A carpet knife's handle opens by lifting one half on its captive screw and swivelling it aside. Design that half. Datum: screw axis at the joint face; the nose line is turned 36 degrees down from the grip.

- Outline: 66 mm ahead of the screw, 126 mm behind; grip side at 11.5 mm.
- Blade, 19 mm wide, flush with the joint, mouth about 65 mm ahead. Press on it there.
- Base's blade rib: 22 x 5.92 mm, 1.4 mm high, centred 50.7 mm ahead, 2.4 mm above the nose line.
- Base's lug through the thumb hump, corners on the nose line's axes: (-65, 16.5), (-42, 16.5), (-33.5, 30), (-65, 30).
- Crank's peg: 1 mm above the joint, 24 or 34 mm ahead.
- Screw: 6 mm shank, 18.6 mm flange, 12 mm shoulder seating at 7 mm, 800 N. Washers and clip, 12 mm wide, need the space below 4.2 mm.
- Spares, centred 66 mm behind, reach 2.2 mm below the joint; keep them down.
- Base's hollow: along the grip its rim mirrors the cover's; no cross walls stand in it 43 or 89 mm behind.
- Three turns, 3 mm of lift, must free it.
- 50,000 a year.

Since the screw pulls at the bend but the blade needs pressing at the mouth, the joint face decides this part. I die cast it in aluminium A380 and cast the face with a camber: 0.5 degrees across the grip, 0.3 degrees along the nose. A low jaw at the mouth stays proud, so spine and jaw touch first and the screw then draws the belly shut. No machining of the face is needed.

The screw's flange sinks into a 19.8 mm pocket. Under it a 2.8 mm thick bridge carries the 800 N, and leaves the washers their room.

The recess for the blade rib has 0.3 mm of play all round, and the notch for the lug 0.25 mm. Two cross walls have raised middles that reach 1.6 mm into the base, 0.6 mm short of a full pack of spares. Their chamfered ends steer the cover home, and 3 mm of lift clears them.

CAD program (FreeCAD, mm):

```python
"""Cover."""

import FreeCAD as App
import Part
from FreeCAD import Vector
from math import cos, degrees, hypot, radians, tan

NOSE_ANGLE = 36
NOSE = App.Placement(Vector(0, 0, 0), App.Rotation(Vector(0, 0, 1), NOSE_ANGLE))  # the nose's own frame: x along the blade
BLADE_L = 57
BLADE_W = 19
SLOT_L, SLOT_W = 30, 6  # centred in the blade
BEVEL_W = 1.2
BLADE_X, BLADE_Y = -54.7, 2.4  # its middle in the nose, at the deep setting
DEPTH_TRAVEL = 8  # from the deep to the shallow setting
HALF = 11.5  # half the grip's thickness
LEVELS = (0, 3.5, 7, 9, 10.3, 11.1, HALF)
SPINE = (0, 0.2, 0.9, 1.7, 2.6, 4.4, 5.5)  # crowned, then bevelled
BELLY = (0, 0.4, 1.5, 2.9, 4.3, 6, 8)  # round
KNEE = 4  # the level at which the bevel starts
THROAT = [(-11, -14.5, 3.5, SPINE), (-16, -17, 5, SPINE)]
TIP = [(-58.5, -12.5, 2, SPINE), (-67.3, 0.5, 9, SPINE), (-55, 20, 2, SPINE)]
THUMB_STOP = [(-31, 25.3, 5.5, SPINE), (-25.3, 15.5, 3, SPINE)]
BACK = [(0, 20, 28, SPINE), (62, 20.2, 800, SPINE), (107, 18, 25, SPINE)]
BUTT = [(118.5, 13, 7.5, SPINE), (126, -13.5, 3, SPINE)]
UNDERSIDE = [(114.5, -20.5, 5, BELLY), (107.5, -17.5, 8, BELLY), (79, -16.5, 120, BELLY), (49, -22, 120, BELLY),
             (28.5, -21, 8, BELLY), (21.5, -16.5, 5, BELLY), (3, -16.5, 7, SPINE)]
GRIP = BACK + BUTT + UNDERSIDE
FLANK, FLANK_X, FLANK_R = 9.3, 5, 380  # the nose's side is an arc, thickest at FLANK_X
RAMP = [(-4, 28), (-90, 10), (-70, -75), (13, -28), (16.5, 5.5)]  # steps down from the grip to the nose
RAMP_DRAFT, RAMP_R = 30, 7
CHEEK_Y, CHEEK_SLOPE, CHEEK_ARC = 11.5, 20, [(-72, 2.4), (-25, 7.7), (25, 11.6)]  # the facet that runs up the thumb stop
CREASE_R, EDGE_R, SHARP = 6, 1, 38  # edges that turn by more than SHARP degrees are rounded
GROOVE_W, GROOVE_DEPTH = 1.1, 0.35
UPPER_GROOVE = [(18, 25), (18, 10.5), (25.5, 3), (39.5, 3), (44, 7.5), (103, 7.5), (107.5, 3), (130, 3)]
LOWER_GROOVE = [(42, -25), (42, -11), (46.5, -6.5), (97.5, -6.5), (102, -11), (102, -25)]
LUG = [(-65, 16.5), (-42, 16.5), (-33.5, 30), (-65, 30)]  # this part of the thumb stop belongs to the base, and stops the cover's swivel
LUG_R, LUG_PLAY = 1.2, 0.25
WALL, ROOT_R, FOOT_R, DRAFT, CORE_DRAFT = 2.2, 0.8, 0.6, 2, 3
CAMBER, CAMBER_Y = 0.5, 21  # degrees, about a line along the spine
JAW_X, JAW_L, JAW_H = -58, 9, 0.15  # from its rear edge out past the mouth
TOE_IN = 0.3  # degrees by which the nose falls away behind the jaw
ROOM_NOSE = [(-54, -13.2, 5, SPINE), (-54, 13.4, 5, SPINE)]
ROOM_GRIP = [(0.5, 16, 20, SPINE), (16, 16.5, 15, SPINE), (30, 20, 15, SPINE), *GRIP[1:-2], (19, -13, 5, SPINE), (3, -11.5, 12, SPINE)]
RIB_W, RIB_H, RIB_PLAY = SLOT_W - 0.08, 1.4, 0.3  # its width at the seat
RIB_L, RIB_X = SLOT_L - DEPTH_TRAVEL, BLADE_X + DEPTH_TRAVEL / 2
STORE_X = 66
TONGUES_X, TONGUE_H, TONGUE_ROOT = (STORE_X - 23, STORE_X + 23), 1.6, 0.4
TONGUE_PLAY, TONGUE_LEAD = 0.15, 1.2
HEEL_X = 112  # a cross wall
POCKET_D, POCKET_FLOOR = 19.8, 7  # sinks the screw's flange
BRIDGE, BRIDGE_L, BRIDGE_R = POCKET_FLOOR - 2.8, 25, 0.5  # underside of the cover at the screw
STOP_X = RIB_X + (BLADE_L + SLOT_L) / 4
RAILS_X = (-43, STOP_X)  # cross walls that keep the blade's tail in its plane
CLEARANCE_D = 6.25


def placed(shape, frame):
    """A copy of the shape, moved into a frame."""
    copy = shape.copy()
    copy.Placement = frame * copy.Placement
    return copy


def directions(points, k):
    """The unit vectors into and out of a corner."""
    return (points[k] - points[k - 1]).normalize(), (points[(k + 1) % len(points)] - points[k]).normalize()


def rounded(points, radii):
    """A closed outline with a radius at each corner; 0 leaves it sharp."""
    arcs = []
    for k, (point, radius) in enumerate(zip(points, radii)):
        a, b = directions(points, k)
        half_turn = a.getAngle(b) / 2
        reach = radius * tan(half_turn)
        middle = point + (b - a).normalize() * (radius / cos(half_turn) - radius)
        arcs.append((radius, point - a * reach, middle, point + b * reach))
    edges = []
    last = arcs[-1][3]
    for radius, start, middle, end in arcs:
        edges.append(Part.LineSegment(last, start).toShape())
        if radius > 0:
            edges.append(Part.Arc(start, middle, end).toShape())
        last = end
    return Part.Wire(edges)


def contour(corners, level, wall):
    """The outline at one level, a wall further in."""
    places = [corner[0] for corner in corners]
    height = Vector(0, 0, LEVELS[level] * (HALF - wall) / HALF)
    points, radii = [], []
    for k, (point, radius, roll) in enumerate(corners):
        a, b = directions(places, k)
        points.append(point + (a + b).cross(Vector(0, 0, 1)) * ((roll[level] + wall) / (1 + a.dot(b))) + height)
        radii.append(radius - wall if a.cross(b).z < 0 else radius)
    return rounded(points, radii)


def outline(nose, grip):
    return [(NOSE.multVec(Vector(x, y, 0)), *rest) for x, y, *rest in nose] + [(Vector(x, y, 0), *rest) for x, y, *rest in grip]


def drafted(wire, height, draft):
    """A prism on a level outline, narrowed by the draft, with its sharp corners kept."""
    end = wire.makeOffset2D(-abs(height) * tan(radians(draft)), 2)
    return Part.makeLoft([wire, end.translated(Vector(0, 0, height))], True)


def crowned(corners, wall=0):
    """The outline lofted up to the grip's flat side, with the nose thinned toward its tip."""
    sections = [contour(corners, level, wall) for level in range(len(LEVELS))]
    step = rounded([Vector(x, y, HALF + 1) for x, y in RAMP], [0, 0, 0, 0, RAMP_R])
    flank = Part.makeCylinder(FLANK_R, 120, Vector(FLANK_X, 60, FLANK - FLANK_R), Vector(0, -1, 0))
    scoop = drafted(step, -HALF, RAMP_DRAFT).cut(placed(flank, NOSE))
    lower = Part.makeLoft(sections[:KNEE + 1], True, False, False, 8)
    upper = Part.makeLoft(sections[KNEE:], True, False, False, 8)
    return lower.fuse(upper).cut(scoop.translated(Vector(wall * tan(radians(RAMP_DRAFT)), 0, -wall)))


def midpoint(edge):
    return edge.valueAt(edge.getParameterByLength(edge.Length / 2))


def creases(body, least, most=180):
    """Edges off the joint face at which two faces meet at an angle between least and most."""

    def turn(edge):
        middle = midpoint(edge)
        faces = body.ancestorsOfType(edge, Part.Face)
        a, b = [face.normalAt(*face.Surface.parameter(middle)) for face in (faces[0], faces[-1])]
        return degrees(a.getAngle(b))

    edges = [e for e in body.Edges if not e.Degenerated]
    return [e for e in edges if midpoint(e).z > 0.25 and least < turn(e) < most]


def shell():
    """The outer form of one half, with its styling grooves."""
    start, middle, end = [Vector(x, CHEEK_Y, z) for x, z in CHEEK_ARC]
    sides = Part.makePolygon([end, Vector(end.x, CHEEK_Y, 2 * HALF), Vector(start.x, CHEEK_Y, 2 * HALF), start])
    facet = Part.Face(Part.Wire([Part.Arc(start, middle, end).toShape(), *sides.Edges]))
    slope = Vector(0, 1, -tan(radians(CHEEK_SLOPE))).normalize() * 18
    cheek = facet.extrude(slope).fuse(facet.extrude(slope * -1))

    plain = crowned(outline(THROAT + TIP + THUMB_STOP, GRIP))
    body = plain.cut(placed(cheek, NOSE))
    body = body.makeFillet(CREASE_R, [e for e in creases(body, CHEEK_SLOPE - 3, CHEEK_SLOPE + 3) if midpoint(e).x < 0])
    body = body.makeFillet(EDGE_R, creases(body, SHARP))

    depth = HALF + 2
    for path, inward in ((UPPER_GROOVE, Vector(-1, -1, -1)), (LOWER_GROOVE, Vector(0, 1, -1))):
        line = Part.makePolygon([Vector(x, y, HALF + 1) for x, y in path])
        top = line.makeOffset2D(GROOVE_W / 2)
        bottom = line.makeOffset2D(GROOVE_W / 2 - depth * tan(radians(1))).translated(Vector(0, 0, -depth))
        groove = Part.makeLoft([top, bottom], True).cut(plain.translated(inward * GROOVE_DEPTH))
        body = body.cut(groove)
    return body


def rib(x, frame=App.Placement(), top=0, thick=WALL, length=60):
    """A drafted wall across the hollow, from the level top to its floor."""
    foot = Part.makePlane(thick, length, Vector(x - thick / 2, -length / 2, top)).OuterWire
    return placed(drafted(foot, HALF, -CORE_DRAFT), frame)


def room(*walls):
    """The hollow of one half between the front rail, the heel and its other cross walls, with round corners."""
    hollow = crowned(outline(ROOM_NOSE, ROOM_GRIP), WALL)
    for wall in (rib(RAILS_X[0], NOSE), rib(HEEL_X), *walls):
        hollow = hollow.cut(wall)
    return hollow.makeFillet(ROOT_R, creases(hollow, SHARP))


def lug_prism(play, taper):
    patch = rounded([Vector(x, y, 0) for x, y in LUG], [LUG_R] * len(LUG)).makeOffset2D(play)
    return placed(drafted(patch, FLANK, taper), NOSE)


def cover_outside():
    depth = HALF - POCKET_FLOOR
    pocket = Part.makeCone(
        POCKET_D / 2, POCKET_D / 2 + depth * tan(radians(CORE_DRAFT)), depth, Vector(0, 0, POCKET_FLOOR)
    )
    body = shell().cut(lug_prism(LUG_PLAY, -DRAFT)).cut(pocket)

    def at_pocket(edge):
        middle = midpoint(edge)
        return hypot(middle.x, middle.y) < POCKET_D / 2 + FOOT_R

    return body.makeFillet(FOOT_R, [e for e in creases(body, SHARP) if at_pocket(e)])


def cover_hollow():
    hollow = room(rib(RAILS_X[1], NOSE), *(rib(x) for x in TONGUES_X))
    hollow = hollow.cut(rib(0, NOSE, BRIDGE, BRIDGE_L))
    hollow = hollow.makeFillet(BRIDGE_R, creases(hollow, SHARP))

    # recess for the blade rib
    radius = RIB_W / 2 + RIB_PLAY
    reach = RIB_L / 2 + RIB_PLAY - radius
    left, right = RIB_X - reach, RIB_X + reach
    low, high = BLADE_Y - radius, BLADE_Y + radius
    slot = Part.Wire([
        Part.LineSegment(Vector(left, low, 0), Vector(right, low, 0)).toShape(),
        Part.Arc(Vector(right, low, 0), Vector(right + radius, BLADE_Y, 0), Vector(right, high, 0)).toShape(),
        Part.LineSegment(Vector(right, high, 0), Vector(left, high, 0)).toShape(),
        Part.Arc(Vector(left, high, 0), Vector(left - radius, BLADE_Y, 0), Vector(left, low, 0)).toShape(),
    ])
    recess = placed(drafted(slot, RIB_H + RIB_PLAY, CORE_DRAFT), NOSE)
    clearance = Part.makeCone(
        CLEARANCE_D / 2 + POCKET_FLOOR * tan(radians(CORE_DRAFT)), CLEARANCE_D / 2, POCKET_FLOOR
    )
    return hollow.fuse(recess).fuse(clearance)


def cover_camber():
    """What is taken off the cover's joint face: the lesser of two slopes, across the grip and along the nose. The jaw stays."""
    below = Part.makeBox(500, 500, HALF, Vector(-250, -250, -HALF))
    across = placed(below, App.Placement(Vector(0, CAMBER_Y, 0), App.Rotation(Vector(1, 0, 0), -CAMBER)))
    along = placed(below, NOSE * App.Placement(Vector(JAW_X, 0, JAW_H), App.Rotation(Vector(0, 1, 0), -TOE_IN)))
    width = BLADE_W - 2 * BEVEL_W
    jaw = Part.makePlane(JAW_L, width, Vector(JAW_X - JAW_L, BLADE_Y - width / 2, 0)).OuterWire
    return across.common(along).cut(placed(drafted(jaw, 1, -45), NOSE))


def cover_tongues():
    """The raised middles of the cross walls: their sloped ends steer the cover home, and they keep the spare blades on their rib."""
    rim = Part.Face(contour(outline(ROOM_NOSE, ROOM_GRIP), 0, WALL + TONGUE_PLAY))
    rim = rim.translated(Vector(0, 0, TONGUE_ROOT))
    tongues = []
    for x in TONGUES_X:
        strip = Part.makePlane(WALL, 60, Vector(x - WALL / 2, -30, TONGUE_ROOT))
        root = strip.common(rim).Faces[0].OuterWire
        tongue = drafted(root, -(TONGUE_ROOT + TONGUE_H), CORE_DRAFT)
        end = min(tongue.Faces, key=lambda f: f.CenterOfMass.z)
        tongues.append(tongue.makeChamfer(TONGUE_LEAD, [e for e in end.Edges if e.Length < 2 * WALL]))
    return tongues


cover = cover_outside().cut(cover_hollow()).cut(cover_camber()).fuse(cover_tongues())

result = cover
Part.show(result)
```
